- What it does: forms one long edge of a flatbed cart's load bed, ties the ends of the bed's slats and keeps crates from sliding off.
- Datum: the bed's lower outer edge; y inward, z up.
- The bed is 720 mm long. Edge members of the same profile meet this one at square corners.
- Eight steel slats, 20 x 20 mm, end at y = 2.5 with their undersides at z = 2, at 85 mm pitch. They are welded to this piece.
- The underframe's nearest support is at y = 90, so nothing carries this edge from below.
- Crates need a stop at least 20 mm above the slats. The whole edge may be 50 mm high.
- Load: a crate's corner, 250 N, anywhere along the edge.
- Used outdoors; 1,000 needed a year.

The edge needs a shelf for the slats and a wall for the crates, which is an angle section. I use S235 angle with a 25 mm flange, a 45 mm upright and 3 mm thickness, sawn to 720 mm.

The flange reaches 19 mm under each slat, enough for a weld along both of its sides. The upright ends 22 mm above the slats. Angle of this size is cold-formed, with an inner radius of about 3 mm, which runs out at y = 6. Slats that end at y = 2.5 would run 0.5 mm into the upright; even in 2 mm angle, with a radius of about 2 mm, their square ends would ride up by 0.7 mm. I therefore ask the slats' designer to cut them 3.5 mm shorter at each end, to end at y = 6. On the 3 mm flange their undersides lie at z = 3, so I ask the underframe's designer to raise their supports by 1 mm.

A downward load is no issue: even at a corner, 52.5 mm beyond the last slat, 250 N gives 13 N m, about 9 MPa. A sliding crate pushes outward, which is harder: 250 N at the top of the upright, 42 mm above the flange, gives 10.5 N m about its root. The flange is held only at the slats, 20 mm in every 85, and twists between them. Opposite a slat, nearly all of this goes in over the slat's width and some 10 mm to each side of it. Over these 40 mm it makes about 175 MPa in the 3 mm wall, against a yield of 235 MPa, a margin of about 1.3. A 2 mm wall would see about 400 MPa and stay bent outward. The bed's other long edge is this same piece; the two short edges need the same 3 mm profile, which I ask of their designer. The thickness is there for this push, for welding and for knocks from crates. Both ends are mitred at 45 degrees, so flange and upright run round the corner without a notch.

The part in OpenSCAD (millimetres):

```openscad
// Side rim.

$fn = 96;

BED_L = 720;
RIM_H = 45;
RIM_FLANGE = 25;
RIM_T = 3;
RIM_R = 3;  // inner radius of the cold-formed angle; the slats end where it runs out
eps = 1;

// A rectangle from the origin, with its corner at the origin rounded.
module round_corner(width, height, r) {
    hull() {
        translate([r, r]) circle(r);
        translate([r, 0]) square([width - r, height]);
        translate([0, r]) square([width, height - r]);
    }
}

module rim_section() {
    difference() {
        round_corner(RIM_FLANGE, RIM_H, RIM_R + RIM_T);
        translate([RIM_T, RIM_T]) round_corner(RIM_FLANGE, RIM_H, RIM_R);
    }
}

// A length of section along X; each cut leans by its angle toward +X on the +Y side.
module mitred(length, width, height, start = 0, end = 0) {
    y0 = -eps;
    y1 = width + eps;
    intersection() {
        rotate([90, 0, 90])
            linear_extrude(length + 120, center = true) children();
        translate([0, 0, -eps])
            linear_extrude(height + 2 * eps)
                polygon([
                    [-length / 2 + y0 * tan(start), y0],
                    [length / 2 + y0 * tan(end), y0],
                    [length / 2 + y1 * tan(end), y1],
                    [-length / 2 + y1 * tan(start), y1]
                ]);
    }
}

module rim_angle(length) {
    mitred(length, RIM_FLANGE, RIM_H, 45, -45) rim_section();
}

rim_angle(BED_L);
```
